Needed 300 times a year, this is the plain side wall of a robot's hinged lid; when the lid is shut it rests on the 3 mm body wall below and carries half of the lid's 70 g. Measured from the middle of the lid at the seam, the front and rear walls have their inner faces 36 mm away and are 3 mm thick, with 6.2 mm high notches 9.5 and 21.5 mm up in the front one and 19.5 mm up in the rear one; the top plate's upper face is 39.5 mm up, with 6 mm wide fingers 6 and 18 mm either side of the middle. The hinge axis lies on the seam 39 mm back, inside a ring of 9 mm outer radius that belongs to the body and stands in this wall's own plane, and the lid turns 80° about it.

The ring lies in the same plane as the wall, so the wall must give way to it at every angle. A round relief centred on the hinge axis does this: at 9.4 mm radius it keeps 0.4 mm from the ring from shut to fully open.

The relief takes the rear 6.4 mm of the lower edge. The other 65.6 mm rests on the body wall, far more than half of a 70 g lid needs.

The wall is laser-cut from 3 mm birch plywood, the thickness of the edge it sits on. It is 72 × 39.5 mm between the front and rear walls. Two 6 mm fingers go into the front and one into the rear, placed above the relief. The top plate enters four notches 6.2 mm wide, and all joints are glued.

The model, in CadQuery:

```python
"""Lid right."""

import cadquery as cq


def row(count, pitch, middle=0.0):
    """Evenly spaced places about a middle."""
    return [middle + (k - (count - 1) / 2) * pitch for k in range(count)]


T = 3  # birch plywood
PLAY = 0.2  # notches and mortises are this much wider than their fingers, for the glue
RUN = 0.4  # gap between faces that turn on each other
BODY = 78
ROOM = BODY - 2 * T
LID_H = 39.5
FINGER = 6
EDGE_FINGERS = row(4, 2 * FINGER)
LID_FRONT_FINGERS, LID_REAR_FINGERS = row(2, 2 * FINGER, 15.5), [19.5]
EAR_R = 9

notches = [(x, LID_H - T / 2) for x in EDGE_FINGERS]
fingers = [(T / 2 - BODY / 2, y) for y in LID_FRONT_FINGERS]
fingers += [(BODY / 2 - T / 2, y) for y in LID_REAR_FINGERS]

result = (
    cq.Workplane("XY")
    .box(ROOM, LID_H, T, centered=(True, False, False))
    .pushPoints(notches)
    .rect(FINGER + PLAY, T)
    .cutBlind(T)
    .pushPoints(fingers)
    .rect(T, FINGER)
    .extrude(T)
    .pushPoints([(BODY / 2, 0)])
    .circle(EAR_R + RUN)
    .cutBlind(T)
)
```
